- Job: lower deck of a firefighting drone's centre frame. It ties four arms together and carries legs, battery box and power boards.
- Datum: plate centre, x forward, y left.
- Arm roots lie on top, on 45-degree lines that cross the x axis at ±49. On each line, 207 and 258 mm from that crossing, is a bore for an 8 mm pin with an M6 thread 13 mm to either side.
- M6 frame posts, which carry the upper plate 48 mm above: (±52, ±84), (±85, ±125), (±115.3, ±178.2), (±149.2, ±144.3).
- Upright webs 3 mm thick at x = ±229 and y = ±178, each with two tabs 20 mm long, 60 mm either side of its middle.
- M4 supports for the boards at (±50, ±52); converters on M4 at (±20, ±125).
- Battery leads rise at x = 174, through 52 × 100 mm.
- Load: each arm pulls outward with 7.6 kN.
- Room: 530 × 430 mm. Spray reaches it.
- 120 a year.

The 7.6 kN from each arm decides the thickness. Screws in clearance holes would slip before they shared it, so two 8 mm pins a root take it in close holes. In 3.04 mm sheet the bearing stress is 3,800 / (8 × 3.04) = 156 MPa, which 6061-T6 carries.

Everything is a flat outline, so a laser cuts it in one setting. The pin holes are then drilled to size, and black anodising protects the plate from spray.

The outline follows the load: a 48 mm wide lobe runs out under each root, with 6 mm corner radii. M6 holes are 6.6 mm. The web slots have 0.25 mm of play, so four webs can be entered together. The board supports press into 7.1 mm holes.

The middle carries little, so it is opened by 150 × 76 mm, with another 90 × 100 mm behind it. An opening of 66 × 50 mm lies inboard of each root.

CAD program (CadQuery, mm):

```python
"""Lower plate."""

import math
import cadquery as cq

ARM_X = 49
CORNERS = [(1, 1), (-1, 1), (-1, -1), (1, -1)]  # front left, rear left, rear right, front right
ROOT_S = (195, 270)
ROOT_ROWS = (207, 258)  # in each row two screws, and between them a spring pin that takes the arm's bending into the plate
ROOT_SCREWS = [(s, y) for s in ROOT_ROWS for y in (-13, 13)]
ROOT_DOWEL = (8, 14)
PLATE_T = 3.04
PLATE_X, PLATE_Y, PLATE_LOBE, PLATE_R = 240, 188, 24, 6
WEB_X = 229
WEB_Y = 178
WEB_TAB = 20
WEB_TAB_X = 60
WEB_PLAY = 0.25
BOX_POST_X, BOX_POST_Y = 85, 125
BOX_POSTS = [(i * BOX_POST_X, k * BOX_POST_Y) for i in (-1, 1) for k in (-1, 1)]
MID_POSTS = [(x, y) for x in (-52, 52) for y in (-84, 84)]  # they keep the upper plate from buckling at full thrust
RISER_X, RISER_SLOT = 174, (52, 100)
BOARD_POSTS = [(x, y) for x in (-50, 50) for y in (-52, 52)]
CONVERTER_Y = 125
UNIT_SCREW = 20
ARM_OPENING = (126, 0, 66, 50, 12)
LOWER_OPENINGS = [(0, 0, 150, 76, 15), (-165, 0, 90, 100, 15)]
LEG_AT = (128, 157)
SOCKET_SCREW = (6, 24)
CLEAR = {3: 3.4, 4: 4.5, 5: 5.5, 6: 6.6}
STANDOFF_D = {3: 4.2, 4: 7.1}


def rounded(x, y, w, h, r, angle=0):
    """A plate-thick block with rounded corners, to cut an opening."""
    return (
        cq.Workplane("XY")
        .box(w, h, PLATE_T, centered=(True, True, False))
        .edges("|Z")
        .fillet(r)
        .rotate((0, 0, 0), (0, 0, 1), angle)
        .translate((x, y, 0))
    )


def on_arm(s, offset, corner=(1, 1)):
    """The plan position of a station; offset counts toward the aircraft's side."""
    return corner[0] * (ARM_X + (s - offset) / math.sqrt(2)), corner[1] * (s + offset) / math.sqrt(2)


def heading(corner):
    return math.degrees(math.atan2(corner[1], corner[0]))


ROOT_HOLES = [on_arm(s, y, c) for c in CORNERS for s, y in ROOT_SCREWS]
ROOT_DOWELS = [on_arm(s, 0, c) for c in CORNERS for s in ROOT_ROWS]
LEG_POSTS = [
    (
        sx * (LEG_AT[0] + (SOCKET_SCREW[0] - k * SOCKET_SCREW[1]) / math.sqrt(2)),
        sy * (LEG_AT[1] + (SOCKET_SCREW[0] + k * SOCKET_SCREW[1]) / math.sqrt(2)),
    )
    for sx, sy in CORNERS
    for k in (-1, 1)
]
POSTS = LEG_POSTS + BOX_POSTS + MID_POSTS
CONVERTER_SCREWS = [(x, y) for y in (CONVERTER_Y, -CONVERTER_Y) for x in (-UNIT_SCREW, UNIT_SCREW)]


def riser_slot():
    """The way of the battery leads and the loom."""
    return rounded(RISER_X, 0, *RISER_SLOT, 8)


def plate_blank():
    """Outline, M6 and pin holes, web slots and the openings inboard of the roots."""
    near, far = on_arm(ROOT_S[1], -PLATE_LOBE), on_arm(ROOT_S[1], PLATE_LOBE)
    quarter = [(PLATE_X, near[1] - near[0] + PLATE_X), near, far, (far[0] - far[1] + PLATE_Y, PLATE_Y)]
    outline = [(sx * x, sy * y) for sx, sy in CORNERS for x, y in quarter[::sx * sy]]
    slot_t, slot_w = PLATE_T + WEB_PLAY, WEB_TAB + WEB_PLAY
    blank = (
        cq.Workplane("XY")
        .polyline(outline)
        .close()
        .extrude(PLATE_T)
        .edges("|Z")
        .fillet(PLATE_R)
        .faces(">Z")
        .workplane(origin=(0, 0, 0))
        .pushPoints(ROOT_HOLES + POSTS)
        .hole(CLEAR[6])
        .pushPoints(ROOT_DOWELS)
        .hole(ROOT_DOWEL[0])
        .rarray(2 * WEB_X, 2 * WEB_TAB_X, 2, 2)
        .rect(slot_t, slot_w)
        .cutBlind(-PLATE_T)
        .rarray(2 * WEB_TAB_X, 2 * WEB_Y, 2, 2)
        .rect(slot_w, slot_t)
        .cutBlind(-PLATE_T)
    )
    for c in CORNERS:
        blank = blank.cut(rounded(*on_arm(*ARM_OPENING[:2], c), *ARM_OPENING[2:], angle=heading(c)))
    return blank


def make_lower_plate():
    plate = plate_blank()
    for opening in LOWER_OPENINGS:
        plate = plate.cut(rounded(*opening))
    return (
        plate.cut(riser_slot())
        .faces(">Z")
        .workplane(origin=(0, 0, 0))
        .pushPoints(BOARD_POSTS)
        .hole(STANDOFF_D[4])
        .pushPoints(CONVERTER_SCREWS)
        .hole(CLEAR[4])
    )


result = make_lower_plate()
```
